An air shower draws its air back through a washable prefilter low in each side wall. Once a month someone pulls the filter straight out into the booth, without tools, and pushes it back. I need the rail that guides its long edges, the same piece above and below: four per booth, 1,200 a year.

The filter is 1200 x 130 x 15 mm with a rim 10 mm wide. It sits behind a 1.2 mm wall panel, its front level with the panel's back, in an opening of 1203 x 133 mm. A grille hangs over the opening on the booth's side, and is lifted off by hand before the filter comes out. From the opening's centre, the filter's lower edge rests 65 mm down; its upper edge needs 1 mm of play. Stops at the two short sides stand 601 mm from the centre.

The fan sucks the filter inward, away from the booth, with up to 60 Pa. The rail gets damp when a washed filter goes back wet.

The rail has three jobs: carry the filter's edge, stop it from being sucked inward, and hold on to the panel. A Z section does all three with two bends.

The ledge is 16 mm deep for a filter of 15. The suction draws the filter back through the spare millimetre, and its back corners then meet the bends' inner radii of 0.9 mm, below and above. At the lips these leave 131 - 2 x 0.9 = 129.2 mm for a filter of 130, so it comes to rest on the bends, less than 1 mm short of the lips. Behind the ledge a lip of 10 mm covers just the filter's rim and none of its fleece. The suction is at most 60 Pa x 1.2 m x 0.13 m = 9.4 N, so 0.91 mm sheet is ample.

The foot runs 13 mm the other way, flat on the panel's back. Below, where the opening's edge lies 1.5 mm under the ledge, 11.5 mm of it still overlaps the panel for spot welds.

The front stays open, so the filter slides straight out once the grille is off. With the fan stopped, only the grille keeps it from tipping into the booth. At 1200 mm the rail supports its full length. Stainless 304 bears the damp without paint.

CAD program (build123d, mm):

```python
"""Prefilter rail. Two rails and two stops form a tray behind the return panel, which is open toward the booth."""

import math
from build123d import *

THIN = 0.91
PREFILTER_L = 1200
PREFILTER_T = 15
PREFILTER_RIM = 10
PREFILTER_PLAY, PREFILTER_RAIL_FOOT = 1, 13


def sheet_section(points, t, radii=None):
    """The section of a bent sheet. The points are the sharp corners of one face, and the metal lies to their left."""
    points = [Vector(*p) for p in points]
    ways = [(b - a).normalized() for a, b in zip(points, points[1:])]
    lefts = [Vector(-w.Y, w.X) for w in ways]
    with BuildSketch() as section:
        with BuildLine():
            for face in (0, t):
                last = points[0] + lefts[0] * face
                for k, corner in enumerate(points[1:-1]):
                    inner = radii[k] if radii else t
                    reach = inner + t if ways[k].cross(ways[k + 1]).Z > 0 else -inner
                    middle = (lefts[k] + lefts[k + 1]).normalized()
                    centre = corner + middle * (reach / middle.dot(lefts[k]))
                    arc = [centre + way * (face - reach) for way in (lefts[k], middle, lefts[k + 1])]
                    Line(last, arc[0])
                    ThreePointArc(*arc)
                    last = arc[2]
                Line(last, points[-1] + lefts[-1] * face)
            for k in (0, -1):
                Line(points[k], points[k] + lefts[k] * t)
        make_face()
    return section.sketch


def cut_edges(part, t):
    """The edges round the outline of a bent sheet, on both its faces."""
    cut = [face for face in part.faces() if any(math.isclose(edge.length, t) for edge in face.edges())]
    return [edge for face in cut for edge in face.edges() if not math.isclose(edge.length, t)]


def fold(plane, points, t, length, radii=None, edge_break=0):
    """A length of bent sheet, half of it to each side of the plane."""
    if edge_break:
        with BuildPart() as strip:
            fold(plane, points, t, length, radii)
            chamfer(cut_edges(strip.part, t), edge_break)
        add(strip.part)
    else:
        extrude(plane.offset(-length / 2) * sheet_section(points, t, radii), length, dir=plane.z_dir)


def tray_side(length):
    """A Z section; the filter's edge lies on z = 0."""
    deep = PREFILTER_T + PREFILTER_PLAY
    fold(Plane.XZ, [(deep, PREFILTER_RIM), (deep, 0), (0, 0), (0, -PREFILTER_RAIL_FOOT)], THIN, length)


with BuildPart() as rail:
    tray_side(PREFILTER_L)

result = rail.part
```
